- Job: stiffen the floor of a wheeled oven cabinet over its two rear castors and take the castors' bolts.
- Datum: middle of the rear castor line, on top of the floor sheet.
- Floor: 3 mm steel, flat for 327.5 mm to each side and 60 mm to the rear, where its rims begin to bend up.
- Castors: centres 294 mm to each side, under the floor. Plates are 62 x 62 x 4 mm, each with four M6 x 16 bolts on a 48 mm square, put in from below.
- Load: up to 1.5 kN a castor on uneven floors. The side walls bring it down at 333 mm from the middle, and a wheel can trail 23 mm inward.
- The castors should lean less than 0.5°.
- Indoors, near a vacuum pump that may drip oil.
- 300 a year.

The wall's load and the wheel's push are up to 333 - 271 = 62 mm apart, so each end feeds 1,500 x 62 = 93 N m into the floor. A 3 mm sheet cannot hold that, so a flat bar runs from castor to castor and is welded to the sheet.

Mild steel bar of 65 x 20 mm covers the 62 mm castor plates. It leans 93,000 x 588 / (2 x 210,000 x 43,300) = 0.003 rad, or 0.17°.

It is sawn to 654 mm, which clears the rims' bends by 0.5 mm at each end. Eight M6 holes go in from below, 15 mm deep. The bolts reach 9 mm into them past plate and floor, and 5 mm of solid steel above keeps pump oil out of the threads. Powder coat follows welding.

CAD program (OpenSCAD, mm):

```openscad
// Rear bearer.

$fn = 96;

HALF = 335;
T = 1.5;
PLATE = 3;
INSIDE = HALF - T;
CASTOR_X = 294;
CASTOR_BOLTS = 48;
BEARER_W = 65;
BEARER_T = [12, 20];  // front and rear
BEARER_THREAD = 15;
BOTH = [-1, 1];
eps = 0.01;

thickness = BEARER_T[1];
length = 2 * (INSIDE - 2 * PLATE) - 1;

module rod(d, z0, z1) {
    translate([0, 0, min(z0, z1)])
        cylinder(d = d, h = abs(z1 - z0));
}

module bearer_holes() {
    for (s = BOTH, a = BOTH, b = BOTH)
        translate([s * CASTOR_X + a * CASTOR_BOLTS / 2, b * CASTOR_BOLTS / 2, 0])
            rod(6, -eps, BEARER_THREAD);
}

module bearer() {
    difference() {
        translate([-length / 2, -BEARER_W / 2, 0])
            cube([length, BEARER_W, thickness]);
        bearer_holes();
    }
}

bearer();
```
